The top section of a manipulator's floor pillar carries the slewing arm and encloses its air union. Heights run from the section's lower end.

- It joins two round flanges, 276 mm across, whose facing sides are 305 mm apart.
- Each flange has twelve M12 bolts on a 244 mm circle, at −16°, 0° and +16° from four directions 90° apart. Their heads and nuts, 21 mm over the corners, lie outside this piece.
- A bearing housing of 168 mm diameter hangs 142 mm down into it from the top.
- Fitters must reach the union on the axis, 49 to 149 mm up. A flat 140 mm square cover closes the opening; its four M6 screws form a 112 mm square centred 85 mm up.
- Load: 7.6 kNm of bending from any direction.
- Indoors, dusty; 120 a year.

The neighbours leave one standard size. A 200 × 6 mm square tube is 188 mm wide inside, so the 168 mm housing has 10 mm all round; a 180 × 6 tube would have none. Outside, the nearest bolt centres stand 17 mm from the flat, which clears a nut's 10.5 mm. A 220 tube would foul them.

S355 tube is sawn to 305 mm. A square section also gives the cover a flat seat.

The hand hole is 120 mm across, centred 85 mm up, and is milled. It takes much of one wall, and with the moment on the diagonal about 150,000 mm³ of section modulus is left: 7.6 kNm / 150,000 mm³ = 51 MPa nominal, low for S355.

The cover's M6 threads are cut straight into the wall, which gives them 6 mm of length. They sit 16 mm from the hole's edge.

CAD program (build123d, mm):

```python
"""Head tube."""

from build123d import *

PILLAR, PILLAR_R = 200, 18
PILLAR_WALL = 6
SPLICE_Z, PILLAR_TOP = 2690, 3025
FLANGE_T = 15
HEAD_TUBE_L = PILLAR_TOP - SPLICE_Z - 2 * FLANGE_T
STAY_Z = 2790
HATCH_HOLE = 120
HATCH_SCREWS = 112
X, Y, Z = Vector(1, 0, 0), Vector(0, 1, 0), Vector(0, 0, 1)


def at(origin, z=Z, x=None):
    """A place whose z axis points along z."""
    return Location(Plane(origin=origin, z_dir=z, x_dir=x if x is not None else Y if abs(Vector(z).X) > 0.9 else X))


def tube_section(width, height, wall, radius):
    with BuildSketch() as section:
        RectangleRounded(width, height, radius)
        RectangleRounded(width - 2 * wall, height - 2 * wall, radius - wall, mode=Mode.SUBTRACT)
    return section.sketch


with BuildPart() as tube:
    extrude(tube_section(PILLAR, PILLAR, PILLAR_WALL, PILLAR_R), HEAD_TUBE_L)
    with Locations(at((-PILLAR / 2, 0, STAY_Z - SPLICE_Z - FLANGE_T), -X)):  # hand hole
        Hole(HATCH_HOLE / 2, PILLAR_WALL)
        with GridLocations(HATCH_SCREWS, HATCH_SCREWS, 2, 2):
            Hole(6 / 2, PILLAR_WALL)

result = tube.part
```
